This part stays clamped under a bite alarm and carries a bracket that the angler slides on and off from the front. Measured from the axis of the 3/8 inch BSF stud (9.5 mm), the clamp faces above and below reach 14 mm out, the bracket's stop face stands at 33 mm with a 0.5 mm radius at its foot, and its T-shaped channel runs from 20 to 35 mm, where it opens into a groove 7.2 mm wide, free up to the latch's button at 36.4 mm; at 21.4 mm, past its flared mouth, the channel is 6.1 mm wide between the lips and 8.1 mm below them, reaches 3.05 mm below the plate's underside, has its lips' lower faces 1.2 mm below that underside, and from there narrows by 0.7° a side. A sprung latch tooth, 2.2 mm wide, rises to 1.9 mm below the underside with its square face at 35.1 mm, and must hold against a pull; the hanging load bends the part with up to 1.5 N·m at the stud, outdoors and wet, and 20,000 are needed a year.

The part is a ring, a waist and a block with a T rail beneath, moulded in one from PA6-GF30 for stiffness when wet. The 10 mm hole passes the 9.5 mm stud. The ring is 4 mm thick, and the block rises above it only beyond the 14 mm clamp radius.

The waist narrows to 7.2 mm: 1,440 N·mm over 7.2 × 4²/6 = 19.2 mm³ gives 75 MPa, which damp glass-filled nylon stands.

The rail is 5.8 mm at its neck, 7.8 mm at its foot and 2.9 mm high, so it has 0.15 mm of play on each flank. It tapers with the channel, and its pointed tip finds the mouth. A notch 2.7 mm wide takes the latch tooth; its front wall is square, so a pull does not lift the tooth out.

Block and rail together are about 8.5 mm thick. A 6 by 1.8 mm pocket from the nose splits that lump into thinner walls, and one slide forms the pocket together with the rail's tip and flanks.

The part in CadQuery (millimetres):

```python
"""Mounting plate. x runs from the bracket toward the stud, whose axis is at x = 37.5; z runs up from the plate's underside.
The shoe is the part of the bracket that holds the channel; its tab carries the stop face."""

import cadquery as cq
from math import cos, radians, sin, sqrt, tan

DRAFT, CORE_DRAFT = 1, 0.7
STUD_HOLE = 10  # passes the 3/8 BSF stud of a bite alarm
RING_D, RING_X, RING_ARC, PLATE_T, WAIST_ROOT = 15.2, 37.5, 122, 4, 9.5
BLOCK_ROWS = [(4.5, 9.6, 3.8), (7.5, 11.8, 5.5), (11, 12, 5.7), (15, 11.8, 5.2), (18.5, 8.8, 4.6), (22, 5.4, 4), (25.5, 4, 3.5)]  # x, width, height
NOSE_X, BLOCK_END = BLOCK_ROWS[0][0], 17
RAIL_NECK = 5.8
RAIL_FOOT = 7.8
RAIL_H = 2.9
RAIL_LIP = 1.2
RAIL_TIP, RAIL_POINT, LEAD_IN = 1.3, 2, 0.8
POCKET_W, POCKET_H, POCKET_Z = 6, 1.8, 1.8
NOTCH_X, NOTCH_W, NOTCH_L, NOTCH_TOP = 2.2, 2.7, 2.6, -1.7
SHOE_W = 12.4
SHOE_R = 0.5
WINDOW_W = 7.2


def rail_taper(x):
    return (x - BLOCK_END) * tan(radians(CORE_DRAFT))


def t_rail(stations, play=0):
    """The rail, or with play its channel, through stations of x and lead-in. It widens toward the ring; the shoe's lips hang on its foot."""
    sections = []
    for x, ease in stations:
        grow = rail_taper(x) + ease / 2
        neck, foot = (width / 2 + grow + play + ease / 2 for width in (RAIL_NECK, RAIL_FOOT))
        lip, sole = grow - RAIL_LIP, -RAIL_H - grow - play
        half = [(neck, 0), (neck, lip), (foot, lip), (foot, sole)]
        points = [(-y, z) for y, z in half] + half[::-1]
        sections.append(cq.Wire.makePolygon([cq.Vector(x, y, z) for y, z in points], close=True))
    return cq.Workplane(obj=cq.Solid.makeLoft(sections, True))


def plate_pocket(front):
    """The block's core-out, open at the nose"""
    profile = cq.Sketch().rect(POCKET_W, POCKET_H).vertices().fillet(SHOE_R)
    return (
        cq.Workplane(cq.Plane(origin=(BLOCK_END, 0, POCKET_Z), xDir=(0, 1, 0), normal=(-1, 0, 0)))
        .placeSketch(profile)
        .extrude(BLOCK_END - front, taper=-CORE_DRAFT)
    )


def plate_outline(z):
    """Ring and waist at height z, drawn in by the draft. The waist runs on past the block's end."""
    inset = z * tan(radians(DRAFT))
    c, s = cos(radians(RING_ARC)), sin(radians(RING_ARC))
    # The waist's arcs leave the ring tangentially and pass the waist's root
    dx, dy = BLOCK_END - RING_X - RING_D / 2 * c, WAIST_ROOT / 2 - RING_D / 2 * s
    waist_r = (dx**2 + dy**2) / (2 * (dx * c + dy * s))
    waist_x, waist_y = RING_X + (RING_D / 2 + waist_r) * c, (RING_D / 2 + waist_r) * s
    ring_r, waist_r = RING_D / 2 - inset, waist_r + inset
    joint_x, joint_y = RING_X + ring_r * c, ring_r * s
    end_x, end_y = waist_x - waist_r * sin(radians(25)), waist_y - waist_r * cos(radians(25))
    return (
        cq.Workplane("XY", origin=(0, 0, z))
        .moveTo(end_x, -end_y)
        .threePointArc((waist_x, waist_r - waist_y), (joint_x, -joint_y))
        .threePointArc((RING_X + ring_r, 0), (joint_x, joint_y))
        .threePointArc((waist_x, waist_y - waist_r), (end_x, end_y))
        .close()
        .val()
    )


sections = []
for x, width, height in BLOCK_ROWS:
    half = [(width / 2, -1), (width / 2 - 0.15, 0.7 * height), (width / 3, height)]
    points = half + [(-y, z) for y, z in reversed(half)]
    section = cq.Wire.makePolygon([cq.Vector(x, y, z) for y, z in points], close=True)
    sections.append(section.fillet2D(1, [v for v in section.Vertices() if v.Z > 0]))
block = cq.Workplane(obj=cq.Solid.makeLoft(sections)).cut(
    cq.Workplane("XY", origin=(0, 0, -2)).box(60, 20, 2, centered=(False, True, False))
)

# Ring and waist
plate = (
    cq.Workplane(obj=cq.Solid.makeLoft([plate_outline(0), plate_outline(PLATE_T)], True))
    .cut(cq.Workplane("XY").box(BLOCK_END, 20, 3 * PLATE_T, centered=(False, True, True)))
    .cut(
        cq.Workplane(
            obj=cq.Solid.makeCone(
                STUD_HOLE / 2, STUD_HOLE / 2 + PLATE_T * tan(radians(DRAFT)), PLATE_T, pnt=cq.Vector(RING_X, 0, 0)
            )
        )
    )
)
plate = plate.faces(">Z").edges("not <X").fillet(0.5)
plate = plate.union(block)

# The nose's corners clear the radius at the foot of the shoe's tab
corner = (
    cq.Workplane("XY")
    .box(SHOE_R * sqrt(2), SHOE_W - WINDOW_W + 1, SHOE_R * sqrt(2))
    .rotate((0, 0, 0), (0, 1, 0), 45)
)
for side in (-1, 1):
    plate = plate.cut(corner.translate((NOSE_X, side * SHOE_W / 2, 0)))

# T rail with a pointed tip, and the notch for the latch
plate = plate.union(t_rail([(RAIL_TIP, -LEAD_IN), (RAIL_TIP + RAIL_POINT, 0), (BLOCK_END, 0)]))
plate = plate.cut(
    cq.Workplane("XY", origin=(NOTCH_X, 0, NOTCH_TOP - RAIL_H)).box(
        NOTCH_L, NOTCH_W, RAIL_H, centered=(False, True, False)
    )
)
plate = plate.cut(plate_pocket(0))

result = plate
```
